A robot's base joint ends its swing against an upright steel tongue. Design the cushion on that tongue.

Measured from the joint's axis, the tongue reaches from 147 to 169 mm outward and is 14 mm wide. The cushion may cover its top 15 mm. A cast dog on the turning part comes round from either side. It has flat flanks 9 mm to each side of its own centre line, which points straight away from the tongue at the joint's zero.

The joint works to ±170°. The dog must not touch before that, but should touch within 2° after. The turning drum has a radius of 140 mm, and the cushion must not rub on it.

The motor may lean on the stop with 368 N m. Grease and weld dust reach the place. The cushion is a wear part, changed without tools. We need 400 a year.

Both flanks need a cushion, and it must come off by hand, so one closed ring that grips the tongue does the job. NBR stands the grease. It is cut by water jet from 15 mm sheet, as a laser would char rubber this thick. The sheet's thickness is the ring's height, and no mould is needed.

The opening is 21.6 × 13.6 mm, 0.4 mm less than the tongue each way. The ring is therefore stretched on and stays put without screws or glue.

Outside it measures 28 × 30 mm. The 30 mm lies across the tongue and puts about 8 mm of rubber on each struck side. The dog then touches at just under 171°, inside the allowed window.

The other two walls only hold the ring together, so they are 3.2 mm thick. The inner one ends 144 mm from the axis, 4 mm clear of the drum. The outer corners are rounded to 5 mm.

CAD program (CadQuery, mm):

```python
"""Stop rubber. Origin in the middle of its underside, 158 mm from the joint's axis; x points outward from that axis, z up."""

import cadquery as cq

STOP_BLOCK, STOP_TONGUE = (22, 48, 122, 146), (14, 178)  # thickness, width, from and to; width and top of the tongue
STOP_RUBBER, STOP_RUBBER_GRIP = (28, 30, 15), 0.4  # depth, width and height; how much smaller its opening is than the tongue

opening = (
    cq.Workplane("XY")
    .rect(STOP_BLOCK[0] - STOP_RUBBER_GRIP, STOP_TONGUE[0] - STOP_RUBBER_GRIP)
    .extrude(STOP_RUBBER[2])
    .edges("|Z")
    .fillet(0.5)
)

rubber = (
    cq.Workplane("XY")
    .rect(*STOP_RUBBER[:2])
    .extrude(STOP_RUBBER[2])
    .edges("|Z")
    .fillet(5)
    .cut(opening)
)

result = rubber
```
